A long drive shaft in a robot's forearm ends at the wrist's gear case, where this part takes over its torque and drives a wheel with 75 teeth of module 1.5, 75 mm away from its own axis, at a ratio of 3:1. From the outer face of the first bearing, two ball bearings of 20 × 47 × 14 mm stand at 0 to 14 and 23 to 37 mm, a 20 mm lip seal runs between them at 15 to 22 mm, and the wheel lies inside at 47 to 65 mm; outside, the drive shaft's end stands 43 mm away, and a sleeve with 18 internal spline teeth of module 1 reaches from it to within 21 mm of the bearing. The part turns both ways at up to 3,000 rpm, with peaks of 21 Nm, in oil inside the seal and grease outside it; 400 a year.

Ratio and centre distance give 25 teeth of module 1.5. At the peak they carry 21 Nm / 18.75 mm = 1.1 kN, which bends them to about 125 MPa over the wheel's 18 mm. A separate pinion on a 20 mm shaft would leave little metal over a keyway, so shaft and teeth are one piece of 42CrMo4.

The teeth are 22 mm wide, 2 mm more than the wheel at each side, so small errors along the shaft cost no contact. Behind them a 26 mm shoulder rests on the inner bearing, and a circlip groove outside the outer one holds the stack. One diameter of 20.01 mm serves both bearings and the seal.

The outer end has 18 spline teeth, 22 mm long, to fill the sleeve. Next to them the shaft necks down to 15.4 mm, just under the spline's root, so the hob can run out. That neck is the thinnest section, and 21 Nm twists it to only 30 MPa.

The model, in build123d:

```python
"""A5 pinion. z runs inward, toward the wheel; the outer face of the first bearing lies at z = 5."""

import math
from functools import cache
from typing import NamedTuple
from build123d import *

ADD = Mode.ADD
CUT = Mode.SUBTRACT
SIDES = (-1, 1)


def polar(r, angle):
    return r * math.cos(math.radians(angle)), r * math.sin(math.radians(angle))


MIDDLE = [(0, 0)]


class Gear(NamedTuple):
    module: float
    teeth: int
    width: float
    bore: float = 0
    press: float = 0  # taken off the bore
    play: float = 0.08  # taken off the teeth, in modules

    @property
    def r(self):
        return self.module * self.teeth / 2

    @property
    def tip(self):
        return self.r + self.module

    @property
    def backlash(self):
        return round(self.play * self.module, 2)


class Bearing(NamedTuple):
    bore: int
    outer: int
    width: int


lead_in = 0.5
close_mesh = 0.02  # taken off the teeth of the arm's gears, in modules
wrist_recess = 5
wrist_wall = 45
wrist_pinion = Gear(1.5, 25, 22, play=close_mesh)
a5_wheel_z = 52
spline = Gear(1, 18, 22)
pinion_tail = -38
pinion_bearing = Bearing(20, 47, 14)
pinion_seal = Bearing(pinion_bearing.bore + 0.01, 40, 7)


def outline(corners):
    """A sketch from corners (x, y) or (x, y, radius)."""
    turning = sum(a[0] * b[1] - a[1] * b[0] for a, b in zip(corners, [*corners[1:], corners[0]]))
    with BuildSketch() as sketch:
        Polygon(*[c[:2] for c in (corners if turning > 0 else corners[::-1])], align=None)
        for radius in sorted({c[2] for c in corners if len(c) > 2 and c[2]}):
            wanted = [c[:2] for c in corners if c[2:] == (radius,)]
            fillet([v for v in sketch.vertices() if any(math.dist((v.X, v.Y), c) < 1e-4 for c in wanted)], radius)
    return sketch.sketch


def prism(shape, start, end, plane=Plane.XY, mode=ADD):
    """Extrudes a sketch, or corners, between two heights over a plane."""
    flat = outline(shape) if isinstance(shape, list) else shape
    extrude(plane.offset(start) * flat, end - start, dir=plane.z_dir, mode=mode)


def turned(profile, plane=Plane.XY, mode=ADD, spots=MIDDLE):
    """Revolves corners (radius, height) about the plane's normal, at each spot."""
    with BuildPart() as one:
        revolve(Plane.XZ * outline(profile), Axis.Z)
    add([plane.location * Pos(*spot) * one.part.solid() for spot in spots], mode=mode)


def flank(module, teeth, backlash, steps=4):
    """One flank of a 20 degree involute tooth from root to tip: (radius, degrees from the tooth's middle)."""
    r, pressure = module * teeth / 2, math.radians(20)
    base, root = r * math.cos(pressure), r - 1.25 * module
    involute = lambda angle: math.tan(angle) - angle
    half = (math.pi * module / 2 - backlash) / (2 * r) + involute(pressure)
    first = max(base, root)
    radii = [first + (r + module - first) * k / (steps - 1) for k in range(steps)]
    return [(root, math.degrees(half))] * (root < base) + [(q, math.degrees(half - involute(math.acos(base / q)))) for q in radii]


@cache
def gear_sketch(gear):
    """A tooth stands on +x."""
    side, step = flank(gear.module, gear.teeth, gear.backlash, 3), 360 / gear.teeth
    (root, half), m = side[0], gear.module
    if gear.teeth < 26 and m > 2:  # the root radius of small coarse pinions
        side[:1] = [(root + up * m, half + math.degrees(out * m / root)) for up, out in ((0, 0.38), (0.17, 0.13), (0.45, 0.02))]
    with BuildLine() as tooth:
        for s in SIDES:
            points = [polar(r, s * a) for r, a in side]
            ThreePointArc(*points[-3:])
            if len(points) > 3:
                Line(*points[-4:-2])
            if len(points) > 4:
                ThreePointArc(*points[:3])
        ThreePointArc(*(polar(gear.tip, s * side[-1][1]) for s in (-1, 0, 1)))
        Line(polar(*side[0]), polar(side[0][0], step - side[0][1]))
    with BuildSketch() as sketch:
        make_face([edge.rotate(Axis.Z, k * step) for k in range(gear.teeth) for edge in tooth.edges()])
    return sketch.sketch


def stepped(start, *steps, bore=0, edge=lead_in):
    """A shaft from z = start through steps (diameter, up to z), its ends chamfered."""
    points, z = [], start
    for d, end in steps:
        points += [(d / 2, z), (d / 2, end)]
        z = end
    (r0, _), (r1, _), r = points[0], points[-1], bore / 2
    inside = [(r + edge, z), (r, z - edge), (r, start + edge), (r + edge, start)] if bore else [(0, z), (0, start)]
    return [(r0 - edge, start), (r0, start + edge), *points[1:-1], (r1, z - edge), (r1 - edge, z), *inside]


def pinion_profile(wheel_z):
    seat, first = pinion_seal.bore, wheel_z - 2
    shaft = stepped(pinion_tail, (2 * spline.tip, pinion_tail + spline.width), (15.4, -1), (seat, wrist_recess - 1.3), (19, wrist_recess), (seat, wrist_wall - 3), (26, first),
                    (2 * wrist_pinion.tip, first + wrist_pinion.width))
    return [*shaft[:-4], (wrist_pinion.tip, first + wrist_pinion.width), *shaft[-2:]]


def cut_teeth(gear, start):
    with BuildSketch() as gaps:
        Circle(gear.tip + 1)
        add(gear_sketch(gear), mode=CUT)
    prism(gaps.sketch, start, start + gear.width, mode=CUT)


def pinion_shaft(wheel_z):
    with BuildPart() as shaft:
        turned(pinion_profile(wheel_z))
        cut_teeth(wrist_pinion, wheel_z - 2)
        cut_teeth(spline, pinion_tail)
    return shaft.part


@cache
def make_a5_pinion():
    return pinion_shaft(a5_wheel_z)


result = make_a5_pinion()
```
